A hoist's electric motor is built from a bare stator and rotor. Its housing holds the stator, sheds its heat and joins the gearbox to the rear end shield.

Lengths count from the gearbox face.
- Gearbox spigot: 124.95 mm across, 4 mm long.
- Stator: 125.09 mm across, from 25 to 115 mm, put in from the rear. Winding heads, 112 mm across, stand 27 mm out at both ends.
- End shield: joint face at 155 mm, spigot 124.95 mm across and 5 mm long.
- A 7 mm cable leaves at the side, behind the stator.
- Torque: 6 N m. The housing can become 70 K warmer than at assembly.
- Cleanroom: no fan, no openings.
- We build 24 a year.

Without a fan the housing itself must carry the heat away, so I choose aluminium and cut fins into it. Thick-walled 6061 tube, 150 mm across, is turned inside and out; an extruded profile would need its own die.

The bore is 125 mm from the rear up to 25 mm from the gearbox face. There it narrows to 121 mm, and that shoulder stops the stator. A short 125 mm recess at the front takes the gearbox spigot.

Nine grooves, 6 mm wide at a pitch of 10, leave 5.5 mm of wall. One groove is left out, where a set screw pegs the stator. The peg is needed: aluminium outgrows steel by 11 millionths per kelvin, so the 0.09 mm shrink fit is gone after 65 K.

Four M6 threads in each end face lie on a radius of 69 mm, in the middle of the wall. They end before the grooves begin. A 12 mm side hole takes the cable in a grommet.

The part in FreeCAD (millimetres):

```python
"""Motor frame. z runs along the shaft; the gearbox face lies at z = -50, and the rear, 155 behind it, at z = -205."""

import FreeCAD as App
import Part
from FreeCAD import Vector
from math import cos, radians, sin


def polar(radius, angle, centre=(0, 0)):
    return (centre[0] + radius * cos(radians(angle)), centre[1] + radius * sin(radians(angle)))


PITCH = {3: 0.5, 4: 0.7, 5: 0.8, 6: 1, 8: 1.25, 10: 1.5, 12: 1.75, 16: 2, 20: 2.5}  # ISO metric coarse
CASE_BACK = 50
MOTOR_D = 150
MOTOR_END = -205
STATOR_D = 125
STACK = (-165, -75)
MOTOR_SCREWS = [polar(69, 45 + 90 * k) for k in range(4)]
FIN_ROOT, FIN_GAP, FIN_PITCH, FINS, STATOR_SCREW_Z = 136, 6, 10, 10, -122
MOTOR_THREAD = 15
LEAD_HOLE = 12


def holes(shape, spots, d, depth, direction):
    """Flat-bottomed holes into a face."""
    for spot in spots:
        shape = shape.cut(Part.makeCylinder(d / 2, depth, spot, direction))
    return shape


def tapped(shape, spots, d, depth, direction):
    """Blind threads, each with its core hole three pitches deeper."""
    pitch = PITCH[d]
    shape = holes(shape, spots, d, depth, direction)
    return holes(shape, spots, core_drill(d, pitch), depth + 3 * pitch, direction)


def core_drill(d, pitch):
    return round(d - pitch + 0.01, 1) if d != 12 or pitch != 1.75 else 10.2


def section(outer, bore, lip, edge=0.5):
    """Half the section of a turned piece; outer corners get a chamfer."""
    rear, front = MOTOR_END, -CASE_BACK
    points = [
        (outer - edge, rear), (outer, rear + edge),
        (outer, front - edge), (outer - edge, front),
        (bore + edge, front), (bore, front - edge),
        (bore, front - 5),
        (lip + edge, front - 5), (lip, front - 5 - edge),
        (lip, STACK[1] + edge), (lip + edge, STACK[1]),
        (bore, STACK[1]),
        (bore, rear + edge), (bore + edge, rear),
    ]
    return Part.Face(Part.makePolygon([Vector(x, 0, z) for x, z in points + points[:1]]))


def groove(shape, d0, d1, z0, z1):
    base = Vector(0, 0, z0)
    ring = Part.makeCylinder(d1 / 2 + 1, z1 - z0, base).cut(Part.makeCylinder(d0 / 2, z1 - z0, base))
    return shape.cut(ring)


LEAD_HOLE_Z = MOTOR_END + 15

frame = section(MOTOR_D / 2, STATOR_D / 2, (STATOR_D - 4) / 2).revolve(Vector(0, 0, 0), Vector(0, 0, 1), 360)
for k in range(FINS):
    z = MOTOR_END + 30 + FIN_PITCH * k
    if not z < STATOR_SCREW_Z < z + FIN_GAP:
        frame = groove(frame, FIN_ROOT, MOTOR_D, z, z + FIN_GAP)
frame = tapped(frame, [Vector(x, y, -CASE_BACK) for x, y in MOTOR_SCREWS], 6, MOTOR_THREAD, Vector(0, 0, -1))
frame = tapped(frame, [Vector(x, y, MOTOR_END) for x, y in MOTOR_SCREWS], 6, MOTOR_THREAD, Vector(0, 0, 1))
frame = holes(frame, [Vector(-MOTOR_D / 2, 0, LEAD_HOLE_Z)], LEAD_HOLE, 16, Vector(1, 0, 0))
frame = holes(frame, [Vector(-MOTOR_D / 2, 0, STATOR_SCREW_Z)], 6, 16, Vector(1, 0, 0))

result = frame
Part.show(result)
```
